Each starboard nacelle of a tilt-rotor drone needs a removable lower cover on its fuselage side. From the crossing of nacelle and tilt axes, x points to the fuselage, y aft, z up.

- Continue the outlines of a 46 mm motor at y −70 and a 36 mm motor at y 76, and blend into the end of the fixed wing at x 35, with a 1 mm gap to tilt past it: chord 128 mm, 12 above and 7.5 below its chord line at z −2.3.
- Meet an upper cover near z 0, and an outboard shell at x 0 whose tongue reaches 4 mm inside.
- Clamp to the underside (z −6) of a metal bar at x 12 to 18, by M3 bolts from below at y −58 and 37, which pass through the bar into inserts in the upper cover.
- Hold half of a 14 × 20 × 3 shaft seal at x 19 to 22 on the tilt axis.
- Leave room for 2.2 mm leads at z −19.5; cool a speed controller at y 34 to 69.
- It must come off with the nacelle on its wing. Rain and dust; air load about 2 N. 240 a year.

With 2 N of air load the cover needs shape more than strength: a round pod, an aerofoil stub, two posts and half a seal housing. Sintered PA12 makes them as one piece without tools at this volume, and it is painted outside.

The pod's wall is 1.2 mm, and the end wall towards the wing 1.5 mm. The split runs along the tilt axis, so the cover drops away from the axle without pulling the nacelle off. Aft of y 30 it falls to the wing's chord line, to end at the trailing edge.

Two 8.2 mm posts reach up to the bar. Each bolt head seats at z −10, so 4 mm of nylon is clamped under it. A ribbed boss, 22.7 mm across, holds the seal's 20 mm seat and clears the axle's collar.

Four 7 × 5 mm slots under the controller let heat out, facing down and away from rain in cruise; mesh covers them for hover. Two 2 mm holes drain the pod.

The two motors' feet stand 146 mm apart. Sintered PA12 varies by about 0.4 mm over that length, so a cover that filled it could jam between them. Each end therefore stops 0.5 mm short, at y −69.5 and 75.5. The cover is 145 mm long, and one that comes out 0.4 mm too long still has 0.6 mm to spare.

The part in FreeCAD (millimetres):

```python
"""Lower cover starboard."""

import math
import FreeCAD as App
import Part
from FreeCAD import Vector

UPPER, LOWER = 1, -1
END_FOIL = (128, 12, 7.5)
FOIL = [(0, 0), (0.01, 0.25), (0.04, 0.48), (0.1, 0.7), (0.2, 0.89), (0.3, 0.98), (0.4, 1),
        (0.5, 0.97), (0.6, 0.87), (0.7, 0.72), (0.8, 0.52), (0.9, 0.28), (1, 0)]  # shares of chord and height
AXIS_AT, SPAR_RISE = 0.47, 2.3  # the spar's place on the chord, and above it
POD = [(-70, 23), (-35, 23.5), (0, 23.5), (40, 21.5), (76, 18.5)]  # y, radius
POD_WALL, PANEL_WALL, POD_SEAM = 1.2, 1.0, 0.4
POD_DRAINS = (-20, 73.5)
POD_DRAIN = (2, 6)
POD_VENTS, POD_VENT = (47, 54, 61, 68), (7, 5, 9.5)  # under the speed controllers: y; length, width and x
COVER_END = 34
END_GAP = 0.5  # between the cover and each motor's foot
BLEND = [(10, 9.5), (16, 6.2), (22, 3), (28, 0.8), (34, 0)]  # x, swelling
BAR = 6
CHEEK = 12
CHEEK_OUT = 18
COVER_BOLTS, COVER_BOLT_SEAT, COVER_SEAM = (-58, 37), 10, (30, 45)  # y; below the axis; where the seam falls to the chord
AXLE_COLLAR = 14
SEAL = (14, 20, 3)
ESC = (35, 20, 7)


def bore_x(d, run):
    """A cylinder along the axle, measured outward from the cheek."""
    return Part.makeCylinder(d / 2, run[1] - run[0], Vector(CHEEK_OUT + run[0], 0, 0), Vector(1, 0, 0))


def bore_z(d, x, y, run):
    """An upright cylinder."""
    return Part.makeCylinder(d / 2, run[1] - run[0], Vector(x, y, run[0]))


def between(rows, at):
    """The value at a station, on a curve that passes through the rows and never overshoots them."""
    k = max(i for i in range(len(rows) - 1) if rows[i][0] <= at or i == 0)
    h = rows[k + 1][0] - rows[k][0]
    t = (at - rows[k][0]) / h

    def slope(i):
        p, q = ((rows[j + 1][1] - rows[j][1]) / (rows[j + 1][0] - rows[j][0])
                for j in (max(i - 1, 0), min(i, len(rows) - 2)))
        return 2 * p * q / (p + q) if p * q > 0 else 0

    return ((1 - t) ** 2 * ((1 + 2 * t) * rows[k][1] + t * h * slope(k))
            + t * t * ((3 - 2 * t) * rows[k + 1][1] + (t - 1) * h * slope(k + 1)))


def spline(points, ends, steps):
    """A cubic spline through the points at the given parameters, with the given derivatives at its ends."""
    last = len(points) - 1
    h = [b - a for a, b in zip(steps, steps[1:])]
    slopes = [(b - a) * (1 / s) for a, b, s in zip(points, points[1:], h)]

    # derivatives at the points, for a continuous curvature
    shares, values = [0], [ends[0]]
    for i in range(1, last):
        pivot = 2 * (h[i - 1] + h[i]) - h[i] * shares[-1]
        right = slopes[i - 1] * (3 * h[i]) + slopes[i] * (3 * h[i - 1]) - values[-1] * h[i]
        shares.append(h[i - 1] / pivot)
        values.append(right * (1 / pivot))
    m = [ends[1]]
    for share, value in zip(reversed(shares), reversed(values)):
        m = [value - m[0] * share] + m

    poles = [points[0], points[0] + m[0] * (h[0] / 3)]
    for i in range(1, last):
        poles.append(points[i] + m[i] * ((h[i - 1] + h[i]) / 3) + (m[i + 1] * (1 / 3) - slopes[i]) * h[i - 1])
    poles += [points[-1] - m[-1] * (h[-1] / 3), points[-1]]
    curve = Part.BSplineCurve()
    curve.buildFromPolesMultsKnots(poles, [4] + [1] * (last - 1) + [4], steps, False, 3)
    return curve.toShape()


def foil_curve(x, chord, height, way, inset=0.0, stations=len(FOIL)):
    """One face of the aerofoil, from the nose aft; inset moves it square to itself."""
    spots = [Vector(x, (u - AXIS_AT) * chord, way * f * height) for u, f in FOIL]
    legs = [(b - a).normalize() for a, b in zip(spots, spots[1:])]
    ways = [Vector(0, 0, way), *((a + b).normalize() for a, b in zip(legs, legs[1:])), legs[-1]]
    points = [p + Vector(0, t.z, -t.y) * (way * inset) + Vector(0, 0, -SPAR_RISE) for p, t in zip(spots, ways)]
    points, steps = points[:stations], [math.sqrt(u) for u, _ in FOIL[:stations]]
    ends = [Vector(0, 0, (points[1].z + SPAR_RISE) / steps[1]),
            (points[-1] - points[-2]) * (1 / (steps[-1] - steps[-2]))]
    return spline(points, ends, steps)


def blunt_foil(x, chord, above, below, edge):
    """A whole aerofoil, grown all round by the radius of its trailing edge."""
    top, bottom = (foil_curve(x, chord, height, way, -edge) for height, way in ((above, UPPER), (below, LOWER)))
    a, b = top.valueAt(top.LastParameter), bottom.valueAt(bottom.LastParameter)
    tail = Part.BezierCurve()
    tail.setPoles([a, a + top.tangentAt(top.LastParameter) * edge,
                   b + bottom.tangentAt(bottom.LastParameter) * edge, b])
    return Part.Wire([top, tail.toShape(), bottom])


def foil_room(x, chord, above, below, inset):
    """The room inside an aerofoil, cut square short of the trailing edge."""
    top, bottom = (foil_curve(x, chord, h, way, inset, len(FOIL) - 1) for h, way in ((above, UPPER), (below, LOWER)))
    tail = Part.makeLine(top.valueAt(top.LastParameter), bottom.valueAt(bottom.LastParameter))
    return Part.Wire([top, tail, bottom])


def panel(end, hollow=False):
    """The wing stub out to x = end, which swells into the nacelle, or the room inside it."""
    edge = 0.5

    def section(x):
        swell = between(BLEND, x) if x < COVER_END else 0
        chord, above, below = (a + k * swell for a, k in zip(END_FOIL, (1.2, 1, 1)))
        size = (x, chord - 2 * edge, above - edge, below - edge)
        return foil_room(*size, PANEL_WALL * (1.25 if x < 25 else 1) - edge) if hollow else blunt_foil(*size, edge)

    blend = [BLEND[0][0] + (end - BLEND[0][0]) * k / 3 for k in range(4)]
    return Part.makeLoft([section(x) for x in blend], True, False, False, 8)


def pod(inset=0.0):
    """The nacelle's round body; its room is open at both ends."""
    ends = [POD[0][0] - inset, *(y for y, _ in POD[1:-1]), POD[-1][0] + inset]
    points = [Vector(inset - r, y, 0) for y, (_, r) in zip(ends, POD)]
    side = Part.BSplineCurve()
    side.interpolate(points)
    rest = Part.makePolygon([points[-1], Vector(0, ends[-1], 0), Vector(0, ends[0], 0), points[0]])
    return Part.Face(Part.Wire([side.toShape()] + rest.Edges)).revolve(Vector(0, 0, 0), Vector(0, 1, 0), 360)


def vent(y):
    """A slot through the floor of the nacelle."""
    size, width, x = POD_VENT
    r, reach, z = width / 2, (size - width) / 2, -ESC[1] / 2
    a, b = Vector(x - reach, y - r, z), Vector(x + reach, y - r, z)
    c, d = Vector(x + reach, y + r, z), Vector(x - reach, y + r, z)
    outline = Part.Wire([
        Part.makeLine(a, b),
        Part.Arc(b, Vector(x + size / 2, y, z), c).toShape(),
        Part.makeLine(c, d),
        Part.Arc(d, Vector(x - size / 2, y, z), a).toShape(),
    ])
    return Part.Face(outline).extrude(Vector(0, 0, -15))


TILT_SHOULDER = 18.6
LID = CHEEK_OUT - CHEEK

# The lower cover parts from the upper on the axle, so that both come off with the nacelle on its wing
seam = [(POD[0][0] + END_GAP, 0), (COVER_SEAM[0], 0), (COVER_SEAM[1], -SPAR_RISE), (POD[-1][0] - END_GAP, -SPAR_RISE)]
outline = [(y, z + LOWER * 0.08) for y, z in seam] + [(seam[-1][0], LOWER * 30), (seam[0][0], LOWER * 30)]
corners = [Vector(POD_SEAM / 2, y, z) for y, z in outline]
half = Part.Face(Part.makePolygon(corners + corners[:1])).extrude(Vector(COVER_END + 1 - POD_SEAM / 2, 0, 0))

# Posts that clamp the bar, and a ribbed boss for the shaft seal, stay solid
boss = SEAL[2] + 2.2
bolt_x = CHEEK + LID / 2
inside = [bore_x(SEAL[1] + 2.7, (0, boss)), Part.makeBox(boss, 4, 198, Vector(CHEEK_OUT, -2, -99))]
inside += [bore_z(8.2, bolt_x, y, (-30, -BAR)) for y in COVER_BOLTS]
room = pod(POD_WALL).fuse(panel(COVER_END - 1.5, hollow=True))
for solid in inside:
    room = room.cut(solid)

cuts = [vent(y) for y in POD_VENTS]
cuts += [bore_z(POD_DRAIN[0], POD_DRAIN[1], y, (-ESC[1] / 2 - 15, -ESC[1] / 2)) for y in POD_DRAINS]
cuts += [bore_x(AXLE_COLLAR + 1, (0, 30)), bore_x(TILT_SHOULDER, (0, 1)), bore_x(SEAL[1], (1, 1 + SEAL[2]))]
for y in COVER_BOLTS:
    cuts += [bore_z(3.4, bolt_x, y, (-COVER_BOLT_SEAT, 0)), bore_z(6.2, bolt_x, y, (-30, -COVER_BOLT_SEAT))]

part = pod().fuse(panel(COVER_END)).common(half).cut(room)
for tool in cuts:
    part = part.cut(tool)

result = part.removeSplitter()
Part.show(result)
```
